The hydraulic ram of a cart lift has a 25 mm wide eye at each end, bored 16.05 mm. Each eye sits between two steel cheeks 10 mm thick and 26 mm apart, bored 16 mm; this piece joins them and lets them turn against each other, by up to 35°. The cheeks are welded in place one by one, so their bores may be slightly out of line. Thrust reaches 13.8 kN when the relief valve opens. The joint must come apart for service with hand tools, indoors. Two go into each vehicle, which makes 100 a year.

Bending decides the steel. Half the thrust acts at the middle of each cheek, 18 mm out, against the eye's pressure centred 6.25 mm out: 6.9 kN × 11.75 mm = 81 N m, or 211 MPa in a 15.75 mm shank. Mild steel yields at about 235 MPa, so the pin is turned from heat-treated 42CrMo4 and blackened. Shear is only 35 MPa.

The 15.75 mm shank leaves 0.25 mm in the cheeks' bores for their misalignment.

A head of 22 by 4 mm stops it on one side. On the other a 12 mm groove, 46.4 mm from the head, takes a snap-on clip. That gives 0.4 mm of end play over the 46 mm joint, and the pin comes out once the clip is off.

The model, in FreeCAD:

```python
"""Ram pin."""

from math import hypot

import FreeCAD as App
import Part
from FreeCAD import Vector

LUG_X = 13
LUG = 10


def chamfered(profile):
    """The corners of a turned piece's half section; (r, z, c) is a corner with a chamfer c."""
    points = []
    for before, here, after in zip(profile[-1:] + profile[:-1], profile, profile[1:] + profile[:1]):
        for other in (before, after) if len(here) > 2 else (here,):
            share = here[2] / hypot(other[0] - here[0], other[1] - here[1]) if other is not here else 0
            points.append((here[0] + (other[0] - here[0]) * share, here[1] + (other[1] - here[1]) * share))
    return points


def half_section(profile):
    points = [Vector(r, 0, z) for r, z in chamfered(profile)]
    return Part.Face(Part.makePolygon(points + points[:1]))


PIN_GRIP = 2 * (LUG_X + LUG) + 0.4
PIN_GROOVE = (12, PIN_GRIP, 1.35)  # DIN 6799: diameter, start, width
RAM_PIN = [(0, -4), (11, -4, 0.5), (11, 0), (15.75 / 2, 0), (15.75 / 2, PIN_GRIP + 5, 1), (0, PIN_GRIP + 5)]

d, z, width = PIN_GROOVE
pin = half_section(RAM_PIN).revolve(Vector(0, 0, 0), Vector(0, 0, 1), 360)
groove = half_section([(d / 2, z), (10, z), (10, z + width), (d / 2, z + width)])
pin = pin.cut(groove.revolve(Vector(0, 0, 0), Vector(0, 0, 1), 360))

result = pin
Part.show(result)
```
